Between a tilt gear and a surgical microscope's head goes one adapter. All positions are from the tilt axis, x sideways and z up.

- Gear output: flat face Ø38, six M4 threads on Ø28, the first 17° below +x. It can only be screwed from the head's side, before the head is fitted. The fixed housing round it starts 2 mm behind that face.
- Head: flat aluminium back, x = ±37, z from −98 to −2. Its screws come from the gear's side; solid metal for M5 lies round x = ±25, z = −62 and −86.
- A light guide's elbow, Ø15, sits on that back at z = −70, and its 13 mm wide leg runs straight down. It stands 9.6 mm off the back, and swings past the gear's housing when the head tilts.
- A Ø6 stop pin is pressed in at x = 0, z = −36, pointing to the gear.
- Keep the head within 10 mm of the gear's face.
- Load: 14.4 kg, and 32 N m about the axis.
- Yearly need: 100.

The two screw patterns don't overlap and face opposite ways, so a flat plate is enough: aluminium 6061, milled in two set-ups. It is 8 mm thick, inside the 10 mm limit. Below 7.6 mm the elbow would touch the gear's housing; at 8 mm it passes with 0.4 mm to spare. Countersunk heads, 2.5 mm deep for M4 and 3.1 for M5, lie flush in it, so the head seats flat over the gear's screws.

The six M4 screws carry 32 N m at a radius of 14 mm, about 380 N each, by friction. Four M5 holes take the head at x = ±25.

The plate is as wide as the head, 74 mm, and narrows above to the gear, ending at z = 22. From below, a slot 16 mm wide with a round end reaches up to z = −62. It goes round the light guide's elbow, which can stay on while the head is fitted. The stop pin has a reamed hole through the full thickness.

The model, in build123d:

```python
"""Head mount. x and z are from the tilt axis; the head's back lies at y = -58, the gear's face at y = -66."""

import math
from build123d import *

Y = Vector(0, 1, 0)
Z = Vector(0, 0, 1)
CUT = Mode.SUBTRACT
DOWN = (Align.CENTER, Align.CENTER, Align.MAX)


def polar(r, angle, centre=(0, 0)):
    return centre[0] + r * math.cos(math.radians(angle)), centre[1] + r * math.sin(math.radians(angle))


def circle(r, count, start=0):
    return [polar(r, start + k * 360 / count) for k in range(count)]


def corners(x, y, centre=(0, 0)):
    return [(centre[0] + i * x, centre[1] + k * y) for i in (1, -1) for k in (1, -1)]


CLEAR = {2: 2.4, 2.5: 2.9, 3: 3.4, 4: 4.5, 5: 5.5, 6: 6.6, 8: 9, 10: 11}
SUNK_HEAD = 2.24
ROLL_POSE = 4
CARRIER_MOTOR_ANGLE = -21
TILT_PIN = 6
TILT_PIN_R = 36
BODY_HALF = 37
BODY_Y = (-58, 83)
MOUNT_T, MOUNT_Z, MOUNT_SCREWS = 8, (-96, 22), corners(25, 12, (0, -74))
LIGHT_Z = -70


def at(x, y, z, out=Z):
    """A place on a face; its z points out of the metal."""
    return Location(Plane((x, y, z), z_dir=out))


def outline(*points):
    """A face through corners (x, y); a third size rounds that corner or, if negative, chamfers it."""
    ends = []
    for before, point, after in zip(points[-1:] + points[:-1], points, points[1:] + points[:1]):
        p, size = Vector(point[:2]), point[2] if len(point) > 2 else 0
        a, b = (Vector(before[:2]) - p).normalized(), (Vector(after[:2]) - p).normalized()
        half = math.radians(a.get_angle(b)) / 2
        back = size / math.tan(half) if size > 0 else -size
        crown = p + (a + b).normalized() * (size / math.sin(half) - size) if size > 0 else None
        ends.append((p + a * back, crown, p + b * back))
    edges = []
    for (start, crown, end), following in zip(ends, ends[1:] + ends[:1]):
        if start != end:
            edges.append(Edge.make_line(start, end) if crown is None else Edge.make_three_point_arc(start, crown, end))
        if end != following[0]:
            edges.append(Edge.make_line(end, following[0]))
    face = Face(Wire(edges))
    return face if face.normal_at().Z > 0 else -face


def oblong(x0, x1, y0, y1, r=0):
    return outline((x0, y0, r), (x1, y0, r), (x1, y1, r), (x0, y1, r))


def slab(face, z0, z1, mode=Mode.ADD, plane=Plane.XY):
    extrude(plane.offset(z0).location * face, z1 - z0, dir=plane.z_dir, mode=mode)


def drill(places, d, depth, pointed=False):
    with Locations(*places):
        Cylinder(d / 2, depth, align=DOWN, mode=CUT)
        if pointed:
            with Locations((0, 0, -depth)):
                Cone(0, d / 2, 0.3 * d, align=DOWN, mode=CUT)


def ream(places, d, depth, pointed=False):
    """An H7 hole for a pin, a rod or a lens."""
    drill(places, d, depth + 0.5 * pointed, pointed)


def countersink(places, d, depth):
    drill(places, CLEAR[d], depth)
    with Locations(*places):
        Cone(d / 2, SUNK_HEAD * d / 2, (SUNK_HEAD - 1) * d / 2, align=DOWN, mode=CUT)


def body_back(points, y=BODY_Y[0]):
    return [at(x, y, z, -Y) for x, z in points]


def body_front(points, y=BODY_Y[1]):
    return [at(x, y, z, Y) for x, z in points]


def mount_screws():
    return [at(x, BODY_Y[0], z, Y) for x, z in circle(14, 6, CARRIER_MOTOR_ANGLE + ROLL_POSE)]


with BuildPart() as mount:
    slab(outline((-BODY_HALF, MOUNT_Z[0], 4), (BODY_HALF, MOUNT_Z[0], 4), (BODY_HALF, -12, 10), (20, MOUNT_Z[1], 14), (-20, MOUNT_Z[1], 14), (-BODY_HALF, -12, 10)), -BODY_Y[0], MOUNT_T - BODY_Y[0], plane=Plane.XZ)
    countersink(mount_screws(), 4, MOUNT_T)
    ream(body_front([(0, -TILT_PIN_R)], BODY_Y[0]), TILT_PIN, MOUNT_T)
    countersink(body_back(MOUNT_SCREWS, BODY_Y[0] - MOUNT_T), 5, MOUNT_T)
    slab(oblong(-8, 8, MOUNT_Z[0] - 10, LIGHT_Z + 8, 8), -BODY_Y[0], MOUNT_T - BODY_Y[0], CUT, Plane.XZ)

result = mount.part
```
